The wheel arms of a desert rover swing a little with every stone. Each arm needs a plain bearing at either end of its pivot hole, and this is that bearing.

- Arm: aluminium, 75 mm wide, with a 12 mm reamed hole right through.
- Pin: 8 mm, stainless steel, fixed.
- Beside the arm there is 1.7 mm on each side up to the fixed frame. It must hold this part's running face, a steel shim picked at assembly (0.5 mm as a rule), and some play.
- Radial load: up to 900 N on one bearing.
- Motion: +15 to −12 degrees, slow and irregular.
- Sand and dust get in, nobody will grease it, and there is no seal.
- Twelve a year.

Grease would hold sand, so the bearing has to run dry. Acetal does that against a stainless pin and does not rust. At 15 mm long, the pressure is 900 / (8 × 15) = 7.5 MPa, which acetal takes at this slow swing.

The outside is 12.06 mm, a light press in the 12 mm hole. The bore is 8.1 mm; pressing closes it a little, and the rest is running clearance.

A flange 18 mm across and 1 mm thick keeps the arm's aluminium off the shim. With a 0.5 mm shim, 0.2 mm of play remains on each side. The flange also stops the bush when it is pressed in.

For twelve pieces I turn and bore them from rod and part them off. The edges have 0.3 mm chamfers, so that the bush starts straight in its hole.

CAD program (build123d, mm):

```python
"""Swing bush."""

from build123d import *

EDGE = 0.5
PIN_HOLE = 8.1
BUSH_D, BUSH_L, BUSH_FLANGE, BUSH_FLANGE_T = 12, 15, 18, 1


def broken(outline, size=EDGE):
    """An anticlockwise (radius, z) outline with a chamfer on each square outside corner."""
    points = []
    for before, corner, after in zip(outline[-1:] + outline[:-1], outline, outline[1:] + outline[:1]):
        a, b = Vector(corner) - Vector(before), Vector(after) - Vector(corner)
        if corner[0] > 0 and a.normalized().cross(b.normalized()).Z > 0.99 and min(a.length, b.length) > 2.5 * size:
            points += [tuple(Vector(corner) + step)[:2] for step in (-a.normalized() * size, b.normalized() * size)]
        else:
            points.append(corner)
    return points


def half_section(outline):
    with BuildSketch(Plane.XZ) as section:
        Polygon(*outline, align=None)
    return section.sketch


BUSH = broken([(PIN_HOLE / 2, -BUSH_L), (BUSH_D / 2 + 0.03, -BUSH_L), (BUSH_D / 2 + 0.03, 0), (BUSH_FLANGE / 2, 0), (BUSH_FLANGE / 2, BUSH_FLANGE_T), (PIN_HOLE / 2, BUSH_FLANGE_T)], 0.3)

with BuildPart() as bush:
    revolve(half_section(BUSH), Axis.Z)

result = bush.part
```
